Six of these hinge the thumb and the fingers' middle joints in every prosthetic hand, 72 a year, and each must go in by hand and stay put without a loose fastener. Five of the forks are 11 mm wide over their cheeks, and the sixth, at the thumb's root, has the same seat in a wider block; each slot is 6.6 mm, and the tongue in it is 6 mm wide with a 5.2 mm bore. From the entry side, the first cheek has a 5.2 mm bore and a recess 5.4 x 7 mm and 1.2 mm deep; the far cheek has a bore of 3.8 to 3.9 mm that opens to 5.6 mm for its last 1.1 mm, and the joint loads the pin with about 140 N across its axis.

The tongue turns on the pin, so the 4.9 mm shank runs its full width, with 0.3 mm of play. Beyond it a 3.6 mm neck passes the narrow bore, and a barb 4.9 mm across springs out in the counterbore.

A slit 1.3 mm wide and 9 mm long splits the pin into two arms. Each bends in by up to 0.55 mm to pass the bore, a strain of 1.5 × 1.8 × 0.55 / 8.2², or about 2 %, which ABS takes. The head is 6.6 mm long in a recess 5.4 mm across, so it cannot turn.

The pin is printed solid, lying on a flat cut 0.9 mm into the shank, so the arms bend along the layers and not across them. The neck is the weakest section: half of 140 N on about 5.6 mm² is 13 MPa in shear.

CAD program (FreeCAD, mm):

```python
"""Joint pin."""

import FreeCAD as App
import Part
from FreeCAD import Vector

PLAY = 0.3
PIN_BORE = 5.2
PIN_D = PIN_BORE - PLAY
PIN_HEAD, PIN_HEAD_T, PIN_FLAT = 6.6, 1, 0.9
PIN_BARB, BARB_LAND, PIN_SLIT, PIN_SLIT_L = 0.65, 0.3, 1.3, 9
NECK_D = PIN_D - 2 * PIN_BARB  # the barb passes every bore freely but the last
NECK_L = 2.5
FINGER_W = 11


def block(xs, ys, zs):
    """A box between limits."""
    return Part.makeBox(abs(xs[1] - xs[0]), abs(ys[1] - ys[0]), abs(zs[1] - zs[0]),
                        Vector(min(xs), min(ys), min(zs)))


def slot(x, across, d):
    """A slot's outline across the pin at x, long along z."""
    r, c = d / 2, (across - d) / 2
    return Part.Wire([
        Part.LineSegment(Vector(x, r, -c), Vector(x, r, c)).toShape(),
        Part.Arc(Vector(x, r, c), Vector(x, 0, c + r), Vector(x, -r, c)).toShape(),
        Part.LineSegment(Vector(x, -r, c), Vector(x, -r, -c)).toShape(),
        Part.Arc(Vector(x, -r, -c), Vector(x, 0, -c - r), Vector(x, r, -c)).toShape(),
    ])


length = FINGER_W
flat_y = PIN_FLAT - PIN_D / 2
shoulder = NECK_L - length
neck_end = PIN_HEAD_T - length

# Shank with its chamfered shoulder, and the neck
profile = Part.makePolygon([
    Vector(0, 0, 0),
    Vector(0, -PIN_D / 2, 0),
    Vector(shoulder + 0.3, -PIN_D / 2, 0),
    Vector(shoulder, -PIN_D / 2 + 0.3, 0),
    Vector(shoulder, -NECK_D / 2, 0),
    Vector(neck_end, -NECK_D / 2, 0),
    Vector(neck_end, 0, 0),
    Vector(0, 0, 0),
])
shank = Part.Face(profile).revolve(Vector(0, 0, 0), Vector(1, 0, 0), 360)

barb = Part.makeLoft([
    slot(x - length, across, d)
    for x, across, d in ((PIN_HEAD_T, PIN_D, NECK_D), (PIN_HEAD_T - BARB_LAND, PIN_D, NECK_D), (0, NECK_D + 0.1, NECK_D - 0.1))
], True, True)

head = block((-PIN_HEAD_T, 0), (flat_y, PIN_D / 2 + 0.05), (-PIN_HEAD / 2, PIN_HEAD / 2))

slit = block((-length - 1, PIN_SLIT_L - length), (-PIN_D, PIN_D), (-PIN_SLIT / 2, PIN_SLIT / 2))
below_flat = block((-length - 1, 1), (-PIN_D, flat_y), (-PIN_HEAD, PIN_HEAD))

shank = shank.cut(slit).cut(below_flat)
barb = barb.cut(slit).cut(below_flat)

result = shank.fuse(barb).fuse(head).removeSplitter()
Part.show(result)
```
